We need the head of a drone's swinging leg: it hangs on a pivot, holds the leg tube and is pulled by a link. Datum: the pivot's axis, with the leg pointing straight down.

- The pivot is a 5 mm pin in a fork with 24.6 mm between its cheeks. The fork closes 9 mm above the axis, with a roof that ends 6 mm outboard of it; light rubbing there is harmless.
- The leg tube is 22 mm in diameter and starts 20 mm down. An M3 bolt crosses it 44 mm down, parallel to the pivot.
- The link is 3 mm thick, on the fork's middle plane. Its 4 mm pin, with a 12 mm shoulder, sits 21.8 mm inboard and 14.2 mm down.

On the ground the leg leans 12° outward; it swings up by a further 65°, to 77°. At a hard landing the link pulls with 285 N, and 90 N comes up the leg. Two a drone, 40 a year, used outdoors.

Three interfaces on different axes and only 40 pieces a year point to printed PA12. The pivot and link holes are reamed afterwards, because printed bores are too rough for running pins.

The head is 24 mm wide, with 0.3 mm of play at each cheek. Its top is a 9 mm radius about the pivot, so it turns under the closed fork without catching.

The link runs between two ears, so its pin is held on both sides. The slot is 3.8 mm wide and each ear 4.1 mm thick: 285 N on two ears and a 4 mm pin gives 285 / (2 x 4.1 x 4) = 8.7 MPa. The ears run down into the barrel, to spread the pull.

The barrel is 28 mm across with a 22.4 mm bore, which leaves room for glue, and grips 38 mm of the tube. Flat-ended bosses, 30 mm apart, seat the cross bolt's head and nut on the round barrel.

The model, in build123d:

```python
"""Leg socket."""

from math import cos, radians, sin
from build123d import *

CLEAR = {2.2: 2.4, 2.9: 3.2, 3: 3.4, 4: 4.5, 5: 5.5, 6: 6.6, 8: 8.4}
PLAY = 0.3  # a side, beside printed and laser-cut faces
SLIP = 0.4  # on the diameter, where a tube is pushed or bonded into a printed socket
EDGE = 0.5  # lead-in chamfers
PIN_D = 5
SLEEVE_HALF = 15
LEAN = 12
LEG_D = 22
SOCKET_D, SOCKET_END, SOCKET_LUG, SOCKET_HALF = 28, 58, 9, 12
LEG_TOP = 20
LEG_BOLT = 44
LINK_PIN = 4
EAR_ARM, EAR_ANGLE, EAR_RADIUS, CLEVIS = 26, 225, 5, 12  # the link is pinned between two ears
LINK_GAP = 3.2
HORN_Y = LINK_GAP / 2
UP = (Align.CENTER, Align.CENTER, Align.MIN)
Y = Vector(0, 1, 0)
Z = Vector(0, 0, 1)
CUT = Mode.SUBTRACT


def polar(r, angle):
    return r * cos(radians(angle)), r * sin(radians(angle))


def boss(at, way, d, length, mode=Mode.ADD):
    """A round boss of the piece being built, from a point along a direction."""
    with Locations(Plane(at, z_dir=way)):
        Cylinder(d / 2, length, align=UP, mode=mode)


def bore(at, way, d, depth):
    boss(at, way, d, depth, CUT)


def lead_in(at, way, d):
    """The chamfer at the mouth of a bore."""
    with Locations(Plane(at, z_dir=way)):
        Cone(d / 2 + EDGE, d / 2 - EDGE, 2 * EDGE, align=UP, mode=CUT)


def pivot_bore(half, both_mouths=True):
    bore((0, -half, 0), Y, PIN_D, 2 * half)
    for side in both(1) if both_mouths else [-1]:
        lead_in((0, side * half, 0), Y * -side, PIN_D)


def both(half):
    return -half, half


def turned(outline):
    """The half section (radius, z) of a round piece, ready to revolve."""
    with BuildSketch(Plane.XZ) as section:
        Polygon(*outline, align=None)
    return section.sketch


def cross_bolt_seat(z):
    boss((0, -SLEEVE_HALF, z), Y, 8, 2 * SLEEVE_HALF)


EAR_IN_SOCKET = polar(EAR_ARM, EAR_ANGLE - LEAN)

ear_x, ear_z = EAR_IN_SOCKET
gap = HORN_Y + PLAY
with BuildPart() as socket:
    with BuildSketch(Plane.XZ):
        Circle(SOCKET_LUG)
        Rectangle(2 * SOCKET_LUG, SOCKET_LUG + 1, align=(Align.CENTER, Align.MAX))
    extrude(amount=SOCKET_HALF, both=True)
    with BuildSketch(Plane.XY.offset(-SOCKET_LUG - 1)):
        RectangleRounded(2 * SOCKET_LUG, 2 * SOCKET_HALF, 1)
    with BuildSketch(Plane.XY.offset(2 - LEG_TOP)):
        RectangleRounded(2 * SOCKET_LUG, 20, 7)
    loft()
    revolve(turned([(0, -SOCKET_END), (SOCKET_D / 2 - 1, -SOCKET_END), (SOCKET_D / 2, 1 - SOCKET_END), (SOCKET_D / 2, 2 - LEG_TOP), (SOCKET_LUG - 1, -SOCKET_LUG - 2), (0, -SOCKET_LUG - 2)]), Axis.Z)
    for y in (-gap, CLEVIS / 2):
        with BuildSketch(Plane.XZ.offset(-y)):
            with Locations((ear_x, ear_z), (-3, -4), (-6, -30)):
                Circle(EAR_RADIUS)
            make_hull()
        extrude(amount=CLEVIS / 2 - gap)
    cross_bolt_seat(-LEG_BOLT)
    bore((0, 0, -LEG_TOP), -Z, LEG_D + SLIP, SOCKET_END)
    lead_in((0, 0, -SOCKET_END), Z, LEG_D + SLIP)
    bore((0, -SLEEVE_HALF, -LEG_BOLT), Y, CLEAR[3], 2 * SLEEVE_HALF)
    pivot_bore(SOCKET_HALF)
    bore((ear_x, -CLEVIS / 2, ear_z), Y, LINK_PIN, CLEVIS)

result = socket.part
```
